- A strut that holds two side ropes away from a crane boom, so that they stiffen it against sideways whip.
- Datum: the boom's centre plane, along the strut's axis.
- Inner end: in a blind socket, 28.3 mm bore, from 28 to 55 mm out, with an M6 cross screw at 44 mm along the boom.
- Outer end: a push-in cap 12 mm high, which guides the first rope 364 mm out.
- Second rope: through an open eye with an upright M6 shank, 340 mm out. The rope runs 31 mm above the strut's axis.
- Loads: the ropes press inward, 0.6 kN at the cap and 0.7 kN at the eye.
- Handled at every rigging, outdoors too.
- 300 a year.

The load is nearly all compression along the axis, which suits a plain tube. Drawn aluminium tube of 28 × 2 mm is a stock size and slides into the socket with 0.3 mm to spare.

From the socket's mouth 303 mm stands free. As a cantilever that buckles at about 26 kN, against 1.3 kN. The raised eye adds bending: 0.7 kN × 31 mm is about 22 Nm, or 32 MPa at the eye's hole. Nothing calls for a thicker wall.

Sawn to 330 mm, it starts on the socket's floor and ends 358 mm out, which puts the cap's guide at 364 mm. Two 6.6 mm cross holes complete it, one at 16 mm for the socket's screw and one at 312 mm for the eye, at right angles to each other. They are drilled in a jig so that the eye stands upright. Anodising protects it in handling.

CAD program (FreeCAD, mm):

```python
"""Spreader. Z runs outward from its inner end, which lies 28 mm out from the boom's centre plane; Y is upright."""

import FreeCAD as App
import Part
from FreeCAD import Vector

CLEAR = {5: 5.5, 6: 6.6, 8: 9, 10: 10.5, 12: 13}
SPAR_D = 28
SPAR_WALL = 2
SPREADER_ROOT = 28
SPREADER_L = 330
SPREADER_SCREW = 44
SPREADER_EYE = 340

d = SPAR_D
wall = SPAR_WALL
length = SPREADER_L

eye_hole = Part.makeCylinder(
    CLEAR[6] / 2, 2 * d, Vector(0, -d, SPREADER_EYE - SPREADER_ROOT), Vector(0, 1, 0)
)
screw_hole = Part.makeCylinder(
    CLEAR[6] / 2, 2 * d, Vector(-d, 0, SPREADER_SCREW - SPREADER_ROOT), Vector(1, 0, 0)
)

tube = Part.makeCylinder(d / 2, length).cut(Part.makeCylinder(d / 2 - wall, length))
result = tube.cut(eye_hole).cut(screw_hole)

Part.show(result)
```
